A servo motor sticks out of the back of a robot's elbow. This part closes the opening over it.

- Datum: the middle of the opening, on the elbow's machined back face.
- Opening: 100 mm wide, 141 mm high, with corners of 20 mm radius. Four M4 threads surround it on a 102 x 140 mm pattern.
- Motor: centred 33 mm above the datum. Its 59 mm square body stands out 35 mm, its 44 mm round end cap 62 mm.
- Two cable plugs on that cap reach 39 mm to either side of the motor's axis, about 48 mm out from the face.
- A rubber gasket, 0.8 mm when squeezed, lies on the face.
- Spatter and grinding dust must stay out. The cover comes off for service and moves with the arm, so it should be light.
- 200 a year.

The motor needs a deep, closed hood on a flat rim. Folded sheet would need welded corners to keep dust out, and a deep-drawing tool won't pay at 200 a year. I cast it in A356 over a core, with 4 mm walls; only the sloping side, away from the motor, is thicker, at 5 to 6 mm.

The rim is 114 x 158 mm and 6 mm thick, wide enough to seat the gasket round the opening and outside the screws. Only this face is milled.

The hood is 72 mm deep outside and 68 inside. With the gasket that leaves nearly 7 mm behind the motor's cap. It narrows outward, which also lets it leave the mould, and its end is shifted toward the motor, where the depth is needed. About 2.5 mm stays free beside the plugs.

Four 4.5 mm holes have 9 mm spot faces, so the screw heads sit flat on the cast rim.

CAD program (build123d, mm):

```python
"""Back cover. Its milled face lies on z = 0, against the gasket, with the middle of the opening at x = y = 0; the hood rises along +z, and -y is up."""

import math
from functools import cache
from types import SimpleNamespace as Sizes
from build123d import *

WAYS = {"+X": (1, 0, 0), "-X": (-1, 0, 0), "+Y": (0, 1, 0), "-Y": (0, -1, 0), "+Z": (0, 0, 1), "-Z": (0, 0, -1)}
PITCH = {3: 0.5, 4: 0.7, 5: 0.8, 6: 1, 8: 1.25, 10: 1.5, 16: 2, 20: 2.5}  # ISO 261, coarse
CLEAR = {3: 3.4, 4: 4.5, 5: 5.5, 6: 6.6, 8: 9, 10: 11, 16: 18, 20: 22}  # ISO 273, medium
DRILL_POINT = 140
STOCK = 3  # on cast faces that are machined
DRAFT = 1.2


def facing(way, at=(0, 0, 0)):
    """The plane through a point that looks that way."""
    return Plane(at, (0, 1, 0) if way[1] == "X" else (1, 0, 0), WAYS[way])


def corners(a, b):
    """The points of a rectangular pattern."""
    return [(a / 2, b / 2), (-a / 2, b / 2), (-a / 2, -b / 2), (a / 2, -b / 2)]


def plain(face, points, d, depth, through=True, sink=None, reamed=False):
    """Drilled or reamed holes; sink is a counterbore's diameter and depth."""
    return Sizes(face=face, points=points, d=d, depth=depth, through=through, sink=sink, reamed=reamed, pitch=None, point=DRILL_POINT)


def tapped(face, points, d, depth, through=False, pitch=None, sink=None, beyond=None, point=DRILL_POINT):
    """Tapped holes; beyond is how far a blind one is drilled past its thread."""
    pitch = pitch or PITCH[d]
    return Sizes(face=face, points=points, d=d, depth=depth, through=through, sink=sink, reamed=False, pitch=pitch, beyond=beyond or 3 * pitch, point=point)


ELBOW_BACK = -55
ELBOW_ROOM = Sizes(low=82, high=223, half=50, r=20, ledge=6)
ROOM_Z = (ELBOW_ROOM.low + ELBOW_ROOM.high) / 2
BACK_HOLES = tapped(facing("-X", (ELBOW_BACK, 0, ROOM_Z)), corners(102, 140), 4, 9)
BACK_COVER = Sizes(size=(114, 158), flange_t=6, wall=4, deep=72)


def outline(points, at=Plane.XY):
    """A polygon as a face; a point's third number is the radius of its corner."""
    ends, edges = [], []
    for before, here, after in zip(points[-1:] + points[:-1], points, points[1:] + points[:1]):
        corner = Vector(*here[:2])
        back, on = [(Vector(*p[:2]) - corner).normalized() for p in (before, after)]
        radius, half = here[2] if len(here) > 2 else 0, math.radians(back.get_angle(on)) / 2
        run = radius / math.tan(half)
        ends.append((corner + back * run, corner + (back + on).normalized() * (radius / math.sin(half) - radius) if radius else None, corner + on * run))
    for (start, middle, end), following in zip(ends, ends[1:] + ends[:1]):
        if middle is not None:
            edges.append(Edge.make_three_point_arc(start, middle, end))
        if (following[0] - end).length > 1e-6:
            edges.append(Edge.make_line(end, following[0]))
    face = Face(Wire(edges))
    return at.location * (face if face.normal_at().Z > 0 else -face)


def pad(middle, size, radius, at=Plane.XY):
    """A rectangle with round corners."""
    return outline([(middle[0] + x, middle[1] + y, radius) for x, y in corners(*size)], at)


@cache
def tangent(angle):
    return math.tan(math.radians(angle))


def drafted(face, ahead, behind=0, edge=0):
    """A cast lump that narrows both ways from its outline on the parting, with rounded edges at its ends."""
    normal = face.normal_at()
    with BuildPart(mode=Mode.PRIVATE) as lump:
        for side, length in ((face, ahead), (-face, behind)):
            if length:
                extrude(side, length, taper=DRAFT)
        if edge:
            fillet([e for f in lump.faces().filter_by(Axis((0, 0, 0), normal)) if abs((f.center() - face.center()).dot(normal)) > edge for e in f.edges()], edge)
    return lump.part


def places(holes, lift=0):
    """Where the holes of a pattern open, lifted along their axis."""
    return [holes.face.location * Pos(x, y, lift) for x, y in holes.points]


def drilled_depth(holes):
    """How far a blind hole's drill goes at its full diameter."""
    return holes.depth + (holes.beyond if holes.pitch else 0.6 * holes.reamed)


def pilot_drill(holes):
    return round(holes.d - (holes.pitch or (0.2 if holes.d <= 13 else 0.5) * holes.reamed), 1)


def hole_shape(holes):
    r, mouth = holes.d / 2, 1 if holes.sink else 0
    points = [(0, mouth)] + ([(holes.sink[0] / 2, mouth), (holes.sink[0] / 2, -holes.sink[1]), (r, -holes.sink[1])] if holes.sink else [(r, 0)])
    if holes.through:
        points += [(r, -holes.depth - 0.2), (0, -holes.depth - 0.2)]
    else:
        small, deep = pilot_drill(holes) / 2 if holes.pitch or holes.d > 13 else r, drilled_depth(holes)
        points += [(r, -holes.depth), (small, -holes.depth)] * (small < r) + [(small, -deep), (0, -deep - small / tangent(holes.point / 2))]
    return Solid.revolve(outline(points, Plane.XZ), 360, Axis.Z)


def drill(*patterns):
    add([place * shape for holes, shape in zip(patterns, map(hole_shape, patterns)) for place in places(holes)], mode=Mode.SUBTRACT)


BACK_COVER_HOLES = plain(facing("+Z", (0, 0, BACK_COVER.flange_t)), BACK_HOLES.points, CLEAR[4], BACK_COVER.flange_t, sink=(9, 1))


def hump(wall, low):
    """The motor lies in its -y half."""
    rows = ((low, -5, 94, 138), (BACK_COVER.deep - wall, -15, 90, 112))
    return Solid.make_loft([pad((0, middle), (wide - 2 * wall, high - 2 * wall), 18 - wall, Plane.XY.offset(z)).outer_wire() for z, middle, wide, high in rows])


def back_cover_blank():
    with BuildPart() as blank:
        add(drafted(pad((0, 0), BACK_COVER.size, 7, Plane.XY.offset(-STOCK)), BACK_COVER.flange_t + STOCK))
        add(hump(0, BACK_COVER.flange_t - 1))
    return blank.part


def back_cover_room():
    return hump(BACK_COVER.wall, -STOCK)


with BuildPart() as cover:
    add(back_cover_blank())
    add(back_cover_room(), mode=Mode.SUBTRACT)
    split(bisect_by=Plane.XY)
    drill(BACK_COVER_HOLES)

result = cover.part
```
